This is the lower half of the clamp that holds a motor pod on its arm, 120 a year. Measure inward from the motor's axis. The arm is a thin aluminium tube of 25.4 mm outside, with a 0.7 mm wall, and it ends at 28 mm. The pod's upper half lies on the tube, with a flat face level with the tube's axis. That face is 40 mm wide and runs from 26 to 56 mm. It has four M2.5 threads through its 5 mm flange, at 35 and 51 mm, 17 mm either side of the tube's axis. From 26 mm outward the space below belongs to a cover.

The rotor lifts with 25 N on the motor's axis and tries to lever the pod off the tube. The grip must survive vibration without crushing the tube.

Thrust levers the pod about the inner end of its grip, so this half feels 25 x 56 / 28 = 50 N near the tube's end. Four M2.5 screws at 0.4 N m give about 0.8 kN each, far more than that, so the joint stays shut.

To be sure that the screws squeeze the tube, the clamp's faces stop 0.8 mm short of the upper half. Round the tube the wall is 1.8 mm. The flanges reach 7.5 mm below the axis, so an M2.5 x 12 screw enters 4.5 mm of the 5 mm thread and doesn't stick out.

I mill it from 6061-T6, standing on end, because the whole section is one outline 29.5 mm long. The 4.2 mm fillets between socket and flange suit the cutter. They end 14.6 mm from the axis, just short of the screw heads, which begin at 14.75. The clamp stops 0.5 mm short of the cover.

The model, in CadQuery:

```python
"""Pod clamp. It stands off the pod's top, so that its four screws squeeze the tube."""

import cadquery as cq

M25_CLEAR = 2.9
CORNER_R = 4.2
TUBE_D = 25.4
SOCKET_D = 29
POD_D = 58
POD_BACK = -26
POD_NECK = -56
POD_NECK_W = 40
POD_GAP = 0.8
POD_EAR_H = 7.5
POD_CLAMP_END = POD_BACK - 0.5
POD_SCREWS = [(x, side * 17) for x in (-51, -35) for side in (1, -1)]

length = POD_CLAMP_END - POD_NECK
neck = cq.Workplane("YZ", origin=(POD_NECK, 0, 0))

# Half a socket across x, with a flange for the screws
flange = neck.rect(POD_NECK_W, 2 * POD_EAR_H).extrude(length)
clamp = (
    neck.circle(SOCKET_D / 2)
    .extrude(length)
    .union(flange)
    .edges("|X")
    .edges(
        cq.selectors.BoxSelector(
            (POD_NECK, -SOCKET_D / 2, -SOCKET_D / 2),
            (POD_CLAMP_END, SOCKET_D / 2, -1),
        )
    )
    .fillet(CORNER_R)
)

# The split face and the tube
clamp = clamp.cut(
    neck.center(0, SOCKET_D / 2 - POD_GAP).rect(POD_D, SOCKET_D).extrude(length)
)
clamp = clamp.cut(
    cq.Workplane("YZ", origin=(POD_NECK, 0, 0)).circle(TUBE_D / 2).extrude(length)
)

# The screws
clamp = clamp.cut(
    cq.Workplane("XY").pushPoints(POD_SCREWS).circle(M25_CLEAR / 2).extrude(-SOCKET_D)
)

result = clamp
```
